- Axle for a toothed belt's idler wheel. Each machine uses it in two places. Datum: z = 0 at the pin's seat; mm.
- Wheel: 8 wide, its middle at z = 10.5, end openings 9 across. A 4 × 9 × 4 ball bearing sits in its middle, and its inner ring, 5.6 across, must stay in place to 0.1.
- Seat: flat sheet, through which an M4 screw enters the pin by 4 to 5.
- The pin must be held while that screw is tightened: in one place by a 10 mm spanner, in the other by a fixed hexagonal eye, 10.25 across flats, that reaches up to z = 3.2.
- Ceiling at z = 15.
- Belt load across the pin: 28 N steady, up to 80 N when the drive stalls.
- Indoor air, occasional damp; 2,000 a year.

Both places hold the pin by a 10 mm hexagon, so I start from hexagon bar and turn the rest. The flats then need no milling. Stainless 303 cuts freely and doesn't rust.

The hexagon is 6 mm high, which fills the eye and still leaves 0.5 mm under the wheel. A 5.4 mm shoulder passes through the wheel's end opening and stops the bearing's inner ring at z = 8.5. The 4 mm journal carries the ring, and a circlip in a 3.8 mm groove holds it from above. The pin ends at 14 mm, 1 mm under the ceiling.

The M4 thread is 6.1 mm deep, enough for 5 mm of screw. Its drill point runs just into the journal's root, leaving a 2.3 mm bore there. At 80 N the stress there is 80 × 2 / 5.6 = 29 MPa, which is low for this steel.

The model, in FreeCAD:

```python
"""Idler pin. Its hexagon is held while its screw is tightened: in one place by a spanner, in the other by a fixed eye."""

import math
import FreeCAD as App
import Part
from FreeCAD import Vector

IDLER_MID = 10.5
BEARING = (4, 9, 4)  # the 684 in the idler
PIN_BASE, PIN_SHOULDER, PIN_CLIP, PIN_END, PIN_TAP = (10, 6), 5.4, (3.8, 5.6, 0.4), 1, 6.1  # its base is a hexagon, across flats and high


def tan(angle):
    return math.tan(math.radians(angle))


def tapped(d, pitch, deep):
    """A blind tapped or reamed hole up from z = 0, with the drill's run-out and point."""
    r, floor = (d - pitch) / 2, deep + 3 * pitch
    thread = Part.makeCylinder(d / 2, deep)
    drill = Part.makeCylinder(r, floor)
    point = Part.makeCone(r, 0, r / tan(59), Vector(0, 0, floor))
    return thread.fuse(drill).fuse(point).removeSplitter()


BREAK = 0.3


def ring(outside, bore, height):
    return Part.makeCylinder(outside / 2, height).cut(Part.makeCylinder(bore / 2, height))


JOURNAL = (IDLER_MID - BEARING[2] / 2, IDLER_MID + BEARING[2] / 2)
PIN_GROOVE, PIN_SEAT = 0.5, PIN_BASE[0] - 2 * BREAK
PIN_L = JOURNAL[1] + PIN_GROOVE + PIN_END

corner = PIN_BASE[0] / 2 / math.cos(math.radians(30))
points = [
    Vector(corner * math.cos(math.radians(60 * i)), corner * math.sin(math.radians(60 * i)), 0)
    for i in range(6)
]
hexagon = Part.Face(Part.makePolygon(points + [points[0]]))
p = hexagon.extrude(Vector(0, 0, PIN_BASE[1]))
p = p.common(Part.makeCone(PIN_SEAT / 2, PIN_SEAT / 2 + PIN_BASE[1], PIN_BASE[1]))
for d, height in ((PIN_SHOULDER, JOURNAL[0]), (BEARING[0], PIN_L)):
    p = p.fuse(Part.makeCylinder(d / 2, height)).removeSplitter()
p = p.makeChamfer(BREAK, [e for e in p.Edges if e.CenterOfMass.z > PIN_L - 0.01])

# DIN 471 size 4
p = p.cut(ring(PIN_SHOULDER, PIN_CLIP[0], PIN_GROOVE).translated(Vector(0, 0, JOURNAL[1])))
p = p.cut(tapped(4, 0.7, PIN_TAP))

result = p
Part.show(result)
```
